- Rear wall of a robot's electrical cabinet. Fifty are needed each year.
- Datum: the cabinet's middle and its underside.
- Shell: welded steel, 440 mm wide, 576 mm high, walls 1.5 mm, open at the rear. Flanges turn inward from its sides, 45 mm wide at the bottom and 22 mm at the top.
- A mounting plate, about 5 kg with its equipment, stands 16 mm in from the wall's outer face, on four M5 points at ±160 mm, 130 and 440 mm up.
- Cables pass to the next housing through three 50 mm holes, at -90, 0 and +90 mm, 56 mm up. That housing's wall lies flat against the outside.
- A 240 g hand pendant parks outside, held by its own magnets.
- Humid air.

Magnets have to hold on this wall and it joins a steel shell, so it is steel. DC01 of 1.5 mm matches the shell for welding and folds cleanly. Bare, it would rust in humid air, so it is painted with the shell after welding.

All flanges turn inward, 22 mm deep, because the neighbouring housing needs a flat face outside. The wall's side flanges go inside the shell and are welded there. They also stiffen the panel that carries the equipment. The shell measures 437 mm inside. A wall of that width would have no play, and a fold slightly out would jam, so the wall is 436.5 mm wide; the welds bridge the 0.25 mm at each side.

The bottom flange is 348 mm long and the top one 394 mm. Each fits between the shell's own flanges with 1 mm to spare at each end.

Four 7.1 mm holes take pressed-in M5 standoffs, so the mounting plate, lowered in from the top, is screwed on from the front and no screw comes through the wall. The three cable holes are cut at 50 mm to line up with those next door.

Everything but the folds is cut in one laser program.

CAD program (CadQuery, mm):

```python
"""Cabinet back."""

import cadquery as cq

THIN = 1.5
STANDOFF = {3: 4.2, 5: 7.1}  # clinch standoffs: hole
GROMMET_WALL = 50
PASS_XS = (-90, 0, 90)
PASS_Z = 56
CAB_W = 440
CAB_H = 576
CAB_FOOT = 45
CAB_RIM = 22
BACK_PLAY = 0.25  # at each side, so that it slides into the shell; the welds bridge it
BACKPLATE_Z = 285
BACKPLATE_POSTS = (320, 310)


def holes(d, points):
    """Cutters for holes through the wall that lies at y = 0."""
    return cq.Workplane("XZ").pushPoints(points).circle(d / 2).extrude(2 * THIN)


def lip(length, height, t):
    """A flange along the bottom edge; its outside corner lies on the X axis."""
    return (
        cq.Workplane("YZ")
        .moveTo(0, 2 * t + 1)
        .lineTo(0, 2 * t)
        .tangentArcPoint((-2 * t, 0), relative=False)
        .lineTo(-height, 0)
        .lineTo(-height, t)
        .lineTo(-2 * t, t)
        .tangentArcPoint((-t, 2 * t), relative=False)
        .lineTo(-t, 2 * t + 1)
        .close()
        .extrude(length / 2, both=True)
    )


BACKPLATE_HOLES = [
    (x * BACKPLATE_POSTS[0] / 2, BACKPLATE_Z + z * BACKPLATE_POSTS[1] / 2) for x in (-1, 1) for z in (-1, 1)
]


def make_cabinet_back():
    """Its outer face lies on y = 0; its side flanges are welded inside the shell."""
    x, t = CAB_W / 2 - THIN - BACK_PLAY, THIN
    back = (
        cq.Workplane("XY", origin=(0, 0, 2 * t))
        .moveTo(x, -CAB_RIM)
        .lineTo(x, -2 * t)
        .tangentArcPoint((x - 2 * t, 0), relative=False)
        .lineTo(-x + 2 * t, 0)
        .tangentArcPoint((-x, -2 * t), relative=False)
        .lineTo(-x, -CAB_RIM)
        .lineTo(-x + t, -CAB_RIM)
        .lineTo(-x + t, -2 * t)
        .tangentArcPoint((-x + 2 * t, -t), relative=False)
        .lineTo(x - 2 * t, -t)
        .tangentArcPoint((x - t, -2 * t), relative=False)
        .lineTo(x - t, -CAB_RIM)
        .close()
        .extrude(CAB_H - 4 * t)
    )
    bottom = lip(CAB_W - 2 * CAB_FOOT - 2, CAB_RIM, t)
    top = lip(CAB_W - 2 * CAB_RIM - 2, CAB_RIM, t).mirror("XY").translate((0, 0, CAB_H))
    return (
        back.union(bottom)
        .union(top)
        .cut(holes(GROMMET_WALL, [(u, PASS_Z) for u in PASS_XS]))
        .cut(holes(STANDOFF[5], BACKPLATE_HOLES))
    )


result = make_cabinet_back()
```
